This housing carries the gears of a conveyor gearmotor and fixes it to the machine. Datum: where output and motor axes cross; x toward the motor, z along the output.

- Bearings, entering from −z: 68 × 15 at (0, 0), stopped at z = 32, 6.3 kN radial; 30 × 9 at (49.33, 17.96), stopped at 30; 30 × 9 plus 0.5 shim at (68.69, −10), stopped at 30.5.
- Gears on those axes: 89.1 across, z −22 to 2; 55.4, z 3 to 16; 46, z −24 to −3.
- Seal 55 × 7, entering from z = 49.
- Cover, with the opposite bearings, at z = −25.5.
- Motor face x = 107: nose 40 across, 6 long; M5 threads at y ±25, z 14 and −7, screwed from inside over 9 × 1 sealing rings.
- Machine, at z = 49: M8 bolts through x −43 and 97, y ±43; M6 screws 10 deep on an 82.5 circle.

Torque 76.8 N m, grease inside, 6,000 a year.

Three bearing seats, a motor face and two fixings in one light piece, 6,000 times a year, suit an A380 die casting. It is coated and then machined where it mates. Walls are 3.5 mm, 5 at the motor, with 1° of draft. The front is 4 mm, with 2.8 left under its grooves and about 2 along its bevelled edge.

The seats are bored from the open side to 68.01 and 30.01, so outer rings slide in by hand past a 1 mm lead-in. The bearing at (49.33, 17.96) would catch the large bearing's boss on its way in, so a 32 mm cut clears its path.

Ribs behind the motor face give the screws flat seats at x = 96.5, milled from inside. The M8 bolts pass through full-height bosses with 9 mm holes, and the M6 threads sit in four lugs round the seal.

For the cover I put ten M5 threads, 11 deep, round the rim. Two dowel holes beside them keep its bearing seats in line with these.

CAD program (build123d, mm):

```python
"""Gear case, on the brief's axes.

The gear train's own figures (SECOND_AT, FIRST_AT, OFFSET, OUT_LOW, LAY_LOW and the gears' from and to)
have y and z reversed; the pockets and seats turn them back.
"""

from math import cos, dist, hypot, radians, sin, sqrt, tan
from build123d import *

STOCK = 0.5
SKIM = 0.3
DRAFT = 1
CORE_DRAFT = 2.5
BREAK = 0.5
LEAD_IN = 1
LEAD_ANGLE = 30
SLIP = 0.01
SHIM = 0.5
CLEAR = {3: 3.4, 4: 4.5, 5: 5.5}
BEARINGS = {"6008": (40, 68, 15), "6200": (10, 30, 9), "6201-2RS": (12, 32, 10), "6202-2RS": (15, 35, 11)}
OUT_BRG, LAY_BRG, REAR_BRG, FRONT_BRG = BEARINGS.values()
OUT_SEAL = (40, 55, 7)
OFFSET = 10
FIRST_PINION, SECOND_GEAR = (1, 14, 0.3, -21, -1), (1, 54, -0.3, -16, -3)  # module, teeth, shift, from, to
SECOND_PINION, OUTPUT_GEAR = (1.25, 14, 0.35, -3, 23), (1.25, 70, -0.35, -2, 22)
FIRST_CENTRES = FIRST_PINION[0] * (FIRST_PINION[1] + SECOND_GEAR[1]) / 2
SECOND_CENTRES = SECOND_PINION[0] * (SECOND_PINION[1] + OUTPUT_GEAR[1]) / 2
SECOND_ANGLE = -20
SECOND_AT = (SECOND_CENTRES * cos(radians(SECOND_ANGLE)), SECOND_CENTRES * sin(radians(SECOND_ANGLE)))
FIRST_AT = (SECOND_AT[0] + sqrt(FIRST_CENTRES**2 - (OFFSET - SECOND_AT[1]) ** 2), OFFSET)
OUT_LOW = -17
LAY_LOW = -21
FACE = 49
FRONT = 36
FLOOR = 32
JOINT = -25.5
HALF = 50.8
CASE_END = 107
WALL = 3.5
END_WALL = 5
BEVEL, BEVEL_DROP, BAND, GROOVES, GROOVE = 10, 3, 18, (-26, -17.5, 17.5, 26), 4.5
CORNERS, BOSS_D, BOLT_HOLE = [(x, y) for x in (-43, 97) for y in (-43, 43)], 16.5, 9  # ISO 273 clearance for M8
LUG_RING, LUG_CIRCLE, LUG_W, LUG_THREAD, LUG_DEPTH = 66, 82.5, 16, 6, 10  # ISO 261 M6, for a flange or torque arm
SEAL_FLOOR, SEAL_STOP = FACE - SKIM - OUT_SEAL[2], 50
RIB_Y, RIB_FACE, RIB_CUT, RIB_CUTTER, PAD_AT, PAD_D = 25, 96.5, 19, 12.7, 45.3, 9
COVER_SCREWS = [(x, side * y) for x, y in ((-PAD_AT, RIB_Y), (-25, PAD_AT), (27, PAD_AT), (78, PAD_AT), (101, RIB_Y)) for side in (-1, 1)]
DOWELS = [(70, PAD_AT), (35, -PAD_AT)]
DOWEL_TIGHT = 3.98
DOWEL_DEPTH = 7.5
SHIELD_PITCH, NOSE_D, THREAD_DEPTH = 21, 40, 11
SHIELD_SCREWS = [(x - 14, y) for x in (0, SHIELD_PITCH) for y in (-RIB_Y, RIB_Y)]
SECOND_POCKET, FIRST_POCKET = [(x, -y) for x, y in (SECOND_AT, FIRST_AT)]
WAY_IN = LAY_BRG[1] + 2  # to the second pocket, past the output bearing's boss
CASE_SEATS = [(at, b[1] + SLIP, -z, b[2] + shim - z)
              for at, b, z, shim in (((0, 0), OUT_BRG, OUT_LOW, 0), (SECOND_POCKET, LAY_BRG, LAY_LOW, 0), (FIRST_POCKET, LAY_BRG, LAY_LOW, SHIM))]
FLIP = Rot(180, 0, 0)
MOTOR_FACE = Pos(CASE_END, 0, 0) * Rot(0, 90, 0)


def slope(angle):
    return tan(radians(angle))


def polar(r, angle):
    return r * cos(radians(angle)), r * sin(radians(angle))


LUGS = [polar(LUG_CIRCLE / 2, a) for a in range(0, 360, 90)]


def turned(profile):
    with BuildPart() as part:
        with BuildSketch(Plane.XZ):
            Polygon(*profile, align=None)
        revolve(axis=Axis.Z)
    return part.part


def ring(bore, d, z0, z1):
    return turned([(bore / 2, z0), (d / 2, z0), (d / 2, z1), (bore / 2, z1)])


def seat_profile(d, mouth, floor):
    """A bore for a bearing or seal, with its lead-in."""
    return [(d / 2 + LEAD_IN * slope(LEAD_ANGLE), mouth), (d / 2, mouth + (LEAD_IN if floor > mouth else -LEAD_IN)), (d / 2, floor)]


def seat_bore(d, mouth, floor):
    return blank(seat_profile(d, mouth, floor))


def drafted(d, tip, root, angle=CORE_DRAFT, radius=0):
    """A cast boss or core pin, d across at its tip."""
    with BuildPart() as part:
        add(turned([(0, tip), (d / 2, tip), (d / 2 + abs(tip - root) * slope(angle), root), (0, root)]))
        if radius:
            fillet(part.edges().filter_by(GeomType.CIRCLE).sort_by(SortBy.RADIUS)[0], radius)
    return part.part


def tapered(outline, root, tip, angle, radius=0):
    """A cast wall or core that has the outline at its root and draft toward its tip."""
    way = (0, 0, 1 if tip > root else -1)
    with BuildPart() as part:
        extrude(Pos(0, 0, root) * outline, abs(tip - root), way)
        draft([f for f in part.faces() if abs(f.normal_at().Z) < 0.5], Plane((0, 0, root), z_dir=way), angle)
        if radius:
            fillet(part.edges().group_by(Axis((0, 0, 0), way))[-1], radius)
    return part.part


def tap_drill(d, depth):
    """Core diameter and drilled depth of a blind ISO coarse thread."""
    pitch = {3: 0.5, 4: 0.7, 5: 0.8, 6: 1}[d]
    return d - pitch, depth + 2 * pitch


def drilled(d, depth):
    return turned([(0, 0), (d / 2, 0), (d / 2, -depth), (0, -depth - d / 2 * slope(31))])


def tapped(d, depth):
    return drilled(*tap_drill(d, depth)) + ring(0, d, -depth, 0.5)


def blank(outline, bore=0):
    z0, z1, r = outline[0][1], outline[-1][1], bore / 2
    return turned(outline + ([(r + BREAK, z1), (r, z1 - BREAK), (r, z0 + BREAK), (r + BREAK, z0)] if bore else [(0, z1), (0, z0)]))


def case_outline(end, inset=0):
    with BuildSketch() as outline:
        with Locations((inset - HALF, 0)):
            Rectangle(end + HALF - inset, 2 * (HALF - inset), align=(Align.MIN, Align.CENTER))
    return outline.sketch


def gear_room(pad=PAD_D):
    """The inside of case and cover at their joint; each dowel shares a pad with the screw beside it."""
    with BuildSketch() as room:
        add(case_outline(CASE_END - END_WALL, WALL))
        with Locations(CORNERS):
            Circle(BOSS_D / 2 - 0.5, mode=Mode.SUBTRACT)
        with Locations(COVER_SCREWS[:-2]):
            Circle(pad / 2, mode=Mode.SUBTRACT)
        for dowel in DOWELS:
            screw = min(COVER_SCREWS, key=lambda at: dist(at, dowel))
            with Locations((Vector(dowel) + Vector(screw)) / 2):
                SlotCenterToCenter(dist(dowel, screw), pad, mode=Mode.SUBTRACT)
        with Locations(COVER_SCREWS[-2:]):
            RectangleRounded(pad + SKIM, pad, 1, mode=Mode.SUBTRACT)
        walls = [v for v in room.vertices() if max(abs(v.Y), -v.X) > HALF - WALL - 0.01 or v.X > CASE_END - END_WALL - 0.01]
        fillet(walls, 1.5)
    return room.sketch


def motor_face_cores():
    """What a slide cores from the motor face: the spigot bore, the screw holes, and the ribs behind them."""
    with BuildSketch() as outline, Locations((-SHIELD_PITCH / 2, 0)):
        SlotOverall(11, 5)
    pocket = tapered(outline.sketch, 2, RIB_FACE + 2 - CASE_END, CORE_DRAFT)
    with BuildPart() as cores, Locations(MOTOR_FACE):
        add(drafted(NOSE_D - 3, -END_WALL - 2, 2))
        with Locations(SHIELD_SCREWS):
            add(drafted(CLEAR[5] - 1.5, RIB_FACE + 1 - CASE_END, 2))
            add(pocket)
    return cores.part


def case_casting():
    parting, top, end = JOINT - STOCK, FACE + STOCK, CASE_END + 1.3
    with BuildPart() as case:
        add(tapered(case_outline(end), parting, FRONT - BEVEL_DROP, DRAFT))
        loft([case.faces().sort_by(Axis.Z)[-1], Pos(0, 0, FRONT) * case_outline(CASE_END - 1, BEVEL).face()])
        with BuildSketch(Plane.XY.offset(FLOOR)) as lugs:
            Circle(LUG_RING / 2 + 0.5)
            for angle in (0, 90):
                SlotCenterToCenter(LUG_CIRCLE, LUG_W + 0.7, rotation=angle)
            fillet([v for v in lugs.vertices() if hypot(v.X, v.Y) < LUG_RING / 2 + 1], 4)
        extrude(amount=top - FLOOR, taper=1.5)
        with BuildSketch(Plane.XY.offset(FRONT)):
            with Locations([(0, y) for y in GROOVES]):
                Rectangle(CASE_END - 2, GROOVE, align=(Align.MIN, Align.CENTER))
        extrude(amount=-1.2, taper=40, mode=Mode.SUBTRACT)
        with BuildSketch(Plane.XY.offset(FRONT)):
            Rectangle(CASE_END - 2, BAND, align=(Align.MIN, Align.CENTER))
        extrude(amount=0.8, taper=40)
        add(turned([(0, FLOOR), (LUG_RING / 2 + 2, FLOOR), (LUG_RING / 2 + 1.8, FRONT), (LUG_RING / 2, FRONT + 2), (0, FRONT + 2)]))
        with Locations(CORNERS):
            add(drafted(BOSS_D, top, parting, 0.7))
        add(tapered(gear_room(), parting, FLOOR, DRAFT, 0.4), mode=Mode.SUBTRACT)
        for at, d, mouth, floor in CASE_SEATS:
            add(Pos(at) * drafted(d + 2 * WALL, mouth, FLOOR + 1))
        for at, d, mouth, floor in CASE_SEATS:
            add(Pos(at) * drafted(d - 1.8, floor - STOCK, -OUT_LOW - 1, 2), mode=Mode.SUBTRACT)
        with Locations(SECOND_POCKET, FIRST_POCKET):
            add(drafted(LAY_BRG[1] - 7, FLOOR, -LAY_LOW), mode=Mode.SUBTRACT)
        add(drafted(OUT_SEAL[1] - 1.6, SEAL_FLOOR + STOCK, top, 2), mode=Mode.SUBTRACT)
        add(drafted(SEAL_STOP, SEAL_FLOOR + STOCK, FLOOR, 4), mode=Mode.SUBTRACT)
        add(drafted(OUT_SEAL[1] + 4.5, SEAL_FLOOR - 2, FLOOR - 1, 4), mode=Mode.SUBTRACT)
        with BuildSketch(mode=Mode.PRIVATE) as saver:  # cores out each lug's root from within
            SlotArc(Edge.make_circle(31, start_angle=82, end_angle=98), 3.8)
        with PolarLocations(0, len(LUGS)):
            add(tapered(saver.sketch, FLOOR - 1, FACE - WALL, 2), mode=Mode.SUBTRACT)
        with Locations(LUGS):
            add(drafted(LUG_THREAD - 2.4, FACE - LUG_DEPTH - 2, top, 2), mode=Mode.SUBTRACT)
        with Locations(CORNERS):
            for root in (parting, top):
                add(drafted(BOLT_HOLE - 2.4, (parting + top) / 2, root, 1.5), mode=Mode.SUBTRACT)
        with Locations(COVER_SCREWS):
            add(drafted(3.2, JOINT + THREAD_DEPTH + 1, parting, 1.5), mode=Mode.SUBTRACT)
        add(motor_face_cores(), mode=Mode.SUBTRACT)
    return case.part


with BuildPart() as case:
    add(case_casting())
    split(bisect_by=Plane.YZ.offset(CASE_END), keep=Keep.BOTTOM)
    split(bisect_by=Plane.XY.offset(FACE), keep=Keep.BOTTOM)
    split(bisect_by=Plane.XY.offset(JOINT))
    for at, d, mouth, floor in CASE_SEATS:
        add(Pos(at) * seat_bore(d, mouth, floor), mode=Mode.SUBTRACT)
    add(Pos(SECOND_POCKET) * ring(0, WAY_IN, JOINT, -LAY_LOW), mode=Mode.SUBTRACT)
    add(seat_bore(OUT_SEAL[1], FACE, SEAL_FLOOR), mode=Mode.SUBTRACT)
    with BuildSketch(Plane.XY.offset(RIB_CUT)), Locations([(RIB_FACE - RIB_CUTTER / 2, y) for y in (-RIB_Y, RIB_Y)]):
        SlotCenterToCenter(PAD_D, RIB_CUTTER, rotation=90)  # seats for the sealing rings
    extrude(amount=JOINT - RIB_CUT, mode=Mode.SUBTRACT)
    with Locations([(*at, FACE) for at in CORNERS]):
        CounterSinkHole(BOLT_HOLE / 2, BOLT_HOLE / 2 + BREAK, counter_sink_angle=90)
    with Locations([(*at, FACE) for at in LUGS]):
        add(tapped(LUG_THREAD, LUG_DEPTH), mode=Mode.SUBTRACT)
        CounterSinkHole(LUG_THREAD / 2, LUG_THREAD / 2 + 1, 2, counter_sink_angle=90)
    with Locations([Pos(*at, JOINT) * FLIP for at in COVER_SCREWS]):
        add(tapped(5, THREAD_DEPTH), mode=Mode.SUBTRACT)
    with Locations([Pos(*at, JOINT) * FLIP for at in DOWELS]):
        add(drilled(DOWEL_TIGHT, DOWEL_DEPTH), mode=Mode.SUBTRACT)
    with Locations(MOTOR_FACE):
        CounterSinkHole(NOSE_D / 2, NOSE_D / 2 + 1, END_WALL + 2, counter_sink_angle=90)
        with Locations(SHIELD_SCREWS):
            Hole(CLEAR[5] / 2, CASE_END - RIB_FACE)

result = case.part
```
